On a round toy vacuum, a coloured corner block stands to the right of the lift-out litter bin and helps to keep the bin from sliding out forwards. Measured from the drum's centre at floor level, it sits against the shell's upright front face at y −80.5, a wall 1.5 mm thick at its foot and 2.2 mm at z 44, and stays within the drum's 110 mm radius and under its crown, which falls from z 70 at the centre to z 62 at radius 105.5. The bin needs a clear radius of 49.5 mm about x 0, y −70, and its dome 50 mm from z 44 up. The wall has 1.7 mm wide slots at x 57.5 and 66.5, from z 6 to 14.1 and from z 33.5 to 44.1; the chassis floor, top at z 8, closes in behind the wall last. Children will pull at the block, so it must need no visible fixing. We need 100,000 a year.

The block must hold without visible screws, and the chassis arrives last, so I let the chassis lock it. It is moulded in ABS as a shell with walls of about 1.6 mm, open at the back and drawn toward the front. Beside the bay the wall is thicker, from about 2 mm at the back to 4.6 mm at the front edge, because a core that followed the bay's curve could not be drawn out. Two inner ribs, 1.4 mm thick at the back and 1.6 mm at the root, run back into four claws, one for each slot. The thick edge and the ribs' roots may show as sink marks on the face. Each claw is 10 mm high with a nose that stands 4 mm above its neck. The noses would lock the core in, so a slide from the block's outer side must form the gaps in front of them. The block enters 4.3 mm low and slides up, and the noses hook behind the wall. The lower claws end at z 8, so the chassis floor then stops the block from dropping out.

The front stands about 12 mm proud. Its inner facet runs into the bay's curve and narrows the bay's mouth, which holds the bin; a bevel and the drum's own curve finish the outside. The facets arch back at the top to meet the crown. The noses have a sloped lead-in, so they find the wall easily.

The model, in build123d:

```python
"""Right block."""

import functools
import math
from build123d import *

ADD, CUT, KEEP = Mode.ADD, Mode.SUBTRACT, Mode.INTERSECT
CENTRE = [(0, 0)]
UPWARD = (Align.CENTER, Align.CENTER, Align.MIN)
THIN = 1.6
DRAFT, BORE_DRAFT = 1, 0.6  # degrees: the first for the block's floor and the body's upright walls, the second for ribs and claws
DRUM_R, SKIRT_Z, SHOULDER_Z = 110, 6, 58
CROWN_R, CROWN_EDGE_Z, CROWN_Z = 105.5, 62, 70
FRONT_Y, FRONT_WALL = -80.5, 1.4
BAY_Y, BAY_R = -70, 49.7
BLOCK_TOP_Z = 66
INNER_FACET = (48, (44, -86.8, 8.4), (78, -101.8, 27.5))
BEVEL_FACET = (45, (43, -95.2, 11), (79, -87.5, 11))
CLAW_X, CLAW_Z = (57.5, 66.5), (8, 38)  # four claws hook up behind the shell's front, and the chassis closes under them
CLAW_T, CLAW_NECK, CLAW_NOSE, CLAW_REACH, CLAW_PLAY = 1.4, 6, 4, 5.5, 0.1


def lean(height, draft=DRAFT):
    return abs(height) * math.tan(math.radians(draft))


def post(d, root, tip, places=CENTRE, draft=DRAFT, mode=ADD):
    """Round posts or bores, d across at the tip and wider toward the root."""
    radii = (d / 2 + lean(tip - root, draft), d / 2)
    with Locations(*[(x, y, min(root, tip)) for x, y in places]):
        if draft:
            Cone(*(radii if tip > root else radii[::-1]), abs(tip - root), align=UPWARD, mode=mode)
        else:
            Cylinder(d / 2, abs(tip - root), align=UPWARD, mode=mode)


def outline(points, plane=Plane.XY):
    with BuildSketch(plane) as sketch:
        with BuildLine():
            Polyline(*points, close=True)
        make_face()
    return sketch.sketch


@functools.cache
def drum(inset=0.0):
    """The outside of the body, or what lies inset below it."""
    foot = SKIRT_Z - inset
    edge, top = (CROWN_R - 0.45 * inset, CROWN_EDGE_Z - inset), CROWN_Z - inset
    rise = top - edge[1]
    with BuildPart() as part:
        with BuildSketch(Plane.XZ) as section:
            with BuildLine():
                Polyline((0, top), (0, foot), (DRUM_R - inset, foot),
                         (DRUM_R - inset - lean(SHOULDER_Z - foot), SHOULDER_Z - 0.4 * inset), edge)
                RadiusArc(edge, (0, top), -(edge[0] ** 2 + rise ** 2) / (2 * rise))
            make_face()
            fillet(section.vertices().filter_by(lambda v: v.X > CROWN_R / 2 and v.Y > SKIRT_Z), 3 - inset)
        revolve(axis=Axis.Z)
    return Rot(0, 0, -90) * part.part


def bay(inset=0.0):
    post(2 * (BAY_R + inset), CROWN_Z + 2, 0, [(0, BAY_Y)], mode=CUT)


def side_cut(points, mode=CUT):
    """A profile of (y, z), right across the body."""
    extrude(outline(points, Plane.YZ).faces(), 2 * DRUM_R, both=True, mode=mode)


def facet(knee, *ends, inset):
    top, back = BLOCK_TOP_Z - inset, BAY_Y + 10
    with BuildPart() as behind:
        for x, y, setback in ends:
            y += inset
            with BuildSketch(Plane.YZ.offset(x)):
                with BuildLine():
                    Bezier((y, knee - inset), (y, (knee - inset + top) / 2), (y + setback, top))
                    Polyline((y + setback, top), (back, top), (back, 0), (y, 0), (y, knee - inset))
                make_face()
        loft(ruled=True)
    return behind.part


def block_form(inset=0.0):
    with BuildPart() as form:
        add(facet(*INNER_FACET, inset=inset))
        add(facet(*BEVEL_FACET, inset=inset), mode=KEEP)
        add(drum(inset), mode=KEEP)
    return form.part


def block_ribs(low, top, ahead, length, mode=ADD):
    """The block's two ribs, drawn backward from a plane that lies ahead of its back."""
    with BuildSketch(Plane((0, FRONT_Y - ahead, 0), x_dir=(1, 0, 0), z_dir=(0, 1, 0)), mode=Mode.PRIVATE) as sections:
        with Locations(*[(x, -(low + top) / 2) for x in CLAW_X]):
            Rectangle(CLAW_T + 2 * lean(ahead, BORE_DRAFT), top - low)
    extrude(sections.sketch.faces(), length, taper=BORE_DRAFT, mode=mode)


def block_room():
    left, low = BAY_R + 1.4, SKIRT_Z + THIN
    with BuildPart() as room:
        add(block_form(THIN))
        with BuildSketch(Plane.XZ.offset(-FRONT_Y)):
            with Locations((left, low)):
                Rectangle(DRUM_R, DRUM_R, align=(Align.MIN, Align.MIN))
        extrude(amount=15, taper=1, mode=KEEP)
        block_ribs(SKIRT_Z, CLAW_Z[1] + CLAW_NECK + CLAW_NOSE + 2, 15, 15, CUT)
    return room.part


def claw_gaps(mode):
    """Room for the shell's wall in front of each claw's nose, with a lead-in."""
    for z in CLAW_Z:
        low, top = z + CLAW_NECK, z + CLAW_NECK + CLAW_NOSE
        face = FRONT_Y + FRONT_WALL + lean(top) + CLAW_PLAY / 2
        gap = [(FRONT_Y, low), (face, low), (face, top - 1.2), (face + 0.7, top), (FRONT_Y, top)]
        extrude(outline(gap, Plane.YZ.offset(CLAW_X[0] - 2)).faces(), DRUM_R / 2, dir=(1, 0, 0), mode=mode)


with BuildPart() as block:
    add(block_form())
    bay()
    side_cut([(FRONT_Y, 80), (FRONT_Y, SKIRT_Z), (FRONT_Y - 20, SKIRT_Z + lean(20)), (FRONT_Y - 20, 0), (0, 0), (0, 80)])
    add(block_room(), mode=CUT)
    for z in CLAW_Z:
        block_ribs(z, z + CLAW_NECK + CLAW_NOSE, 0, CLAW_REACH)
    claw_gaps(CUT)

result = block.part
```
